- Carries the type, serial number and electrical data of a welding robot, readable for the robot's whole life.
- Sits on a flat milled pad on the side of the robot's iron base. The pad has four M3 threads, 7 mm deep, on 84 × 46 mm.
- The pad is 94.5 mm wide at its narrowest, between sides that are left as cast. Upwards there are 32 mm from the middle of the threads to the pad's top edge, and downwards 44 mm to a ledge.
- Nothing may stick out past the pad, since people brush against it.
- Spatter, grinding dust and wiping with solvent; no load.
- 300 a year.

Nothing loads this plate, so it only has to stay flat, legible and free of rust. I use 0.76 mm aluminium sheet, laser-cut and anodised; the anodised skin stands wiping better than bare metal. The type, serial number and electrical data are printed into the skin while its pores are still open, and then sealed in, since ink on top of it would come off with the solvent. So each plate has its number before it is sealed, and goes on the robot of that number.

The outline is 91 × 56 mm. That leaves 1.75 mm of the pad on each side. The play of the screws takes 0.2 mm of that, and the pad's cast sides can easily lie 1 mm off, so the plate still ends 0.55 mm inside them. At 94 mm wide it would have only 0.25 mm on each side, and a thin edge could stick out by 0.95 mm where people brush past. The holes' centres lie 5 mm from the long edges and 3.5 mm from the short ones, which is enough for the 5.5 mm head of an M3 screw. The corners are rounded to 3 mm so that they don't catch a sleeve. Four 3.4 mm holes clear the M3 screws and leave 0.2 mm all round for the scatter of the threads. There are no bends, and the pad behind gives the thin sheet its support.

The model, in CadQuery:

```python
"""Rating plate. Its back lies on z = 0. The print in its front has no depth, and is left off.

The origin is not in the plate's middle, which lies at RATING_AT: x is counted from the robot's swivel axis, y upwards from the underside of the base.
"""

import cadquery as cq

CLEAR = {3: 3.4, 4: 4.5, 5: 5.5, 6: 6.6, 8: 9, 10: 11, 12: 13.5, 16: 18.5}
RATING_AT = (-251, 68)
RATING_SIZE = (91, 56)  # stays inside the pad's cast sides


def corners_of(width, height, centre=(0, 0)):
    return [(centre[0] + i * width / 2, centre[1] + j * height / 2) for i, j in ((1, 1), (-1, 1), (-1, -1), (1, -1))]


RATING_BOLTS = corners_of(84, 46, RATING_AT)  # the pad's threads


def rating_plate():
    return (
        cq.Workplane("XY")
        .center(*RATING_AT)
        .rect(*RATING_SIZE)
        .extrude(0.76)
        .edges("|Z")
        .fillet(3)
        .cut(cq.Workplane("XY").pushPoints(RATING_BOLTS).circle(CLEAR[3] / 2).extrude(0.76))
    )


result = rating_plate()
```
